We need the piece that grips a plain motor shaft and carries a drone propeller on it. Its lower face is the datum. The shaft is 3.167 mm in diameter and rises 11.5 mm above the datum.

A washer surrounds the piece from 2.5 to 10 mm. Its bore tapers at 10 degrees a side, from 7.47 mm at its underside to 5.2 mm, then runs straight. The propeller, with a 5.02 mm bore, sits on the washer from 10 to 17 mm. A nut with a right-hand M5 x 0.8 thread, 8.5 mm deep, seats at 17 mm and pulls upward with about 160 N. That pull must make the grip hold 0.11 N m and 5 N of thrust, and the owner must be able to undo it. Yearly quantity: 9,000.

The nut's pull has to become a squeeze on the shaft, so this is a split cone with a stud on top. The outside matches the washer's 10 degree taper, starting from 8 mm diameter above a 1 mm land. A slit 0.6 mm wide and 10 mm deep divides it into two halves, which close on the shaft. The bore is 3.18 mm, only 0.013 mm over the shaft, so little movement is lost.

With friction of 0.15, 160 N gives about 160 / tan(10° + 8.5°) = 480 N of grip. That holds 480 x 0.15 x 1.58 = 114 N mm.

The bore is 12.5 mm deep, 1 mm more than the shaft needs. Its drill point ends at 13.5 mm, and the stud's thread starts above it, at 14 mm. The stud ends at 24 mm, 7 mm inside the nut. The wall beside the bore is down to 0.9 mm, so I use strong 7075-T6, turned and then slit.

CAD program (build123d, mm):

```python
"""Collet."""

from math import radians, tan
from build123d import *

EDGE = 0.3  # lead-in and broken edges
DRILL_POINT = tan(radians(31))
COLLET_L = 24
COLLET_D = 8
COLLET_LAND = 1
COLLET_TAPER = 10
COLLET_BORE = 3.18
COLLET_BORE_L = 12.5
SLIT_W = 0.6
SLIT_L = 10
STUD_D = 5
UP = (Align.CENTER, Align.CENTER, Align.MIN)


def revolved(profile):
    """The solid of a profile of (radius, z) about Z."""
    with BuildPart(mode=Mode.PRIVATE) as solid:
        with BuildSketch(Plane.XZ):
            Polygon(*profile, align=None)
        revolve(axis=Axis.Z)
    return solid.part


def taper_height(diameter):
    return COLLET_LAND + (COLLET_D - diameter) / 2 / tan(radians(COLLET_TAPER))


r, bore, stud = COLLET_D / 2, COLLET_BORE / 2, STUD_D / 2
blank = revolved([(bore + EDGE, 0), (r, 0), (r, COLLET_LAND), (stud, taper_height(STUD_D)), (stud, COLLET_L - 2 * EDGE), (stud - 2 * EDGE, COLLET_L), (0, COLLET_L),
                  (0, COLLET_BORE_L + bore * DRILL_POINT), (bore, COLLET_BORE_L), (bore, EDGE)])
with BuildPart() as collet:
    add(blank)
    Box(SLIT_W, 2 * COLLET_D, SLIT_L, align=UP, mode=Mode.SUBTRACT)

result = collet.part
```
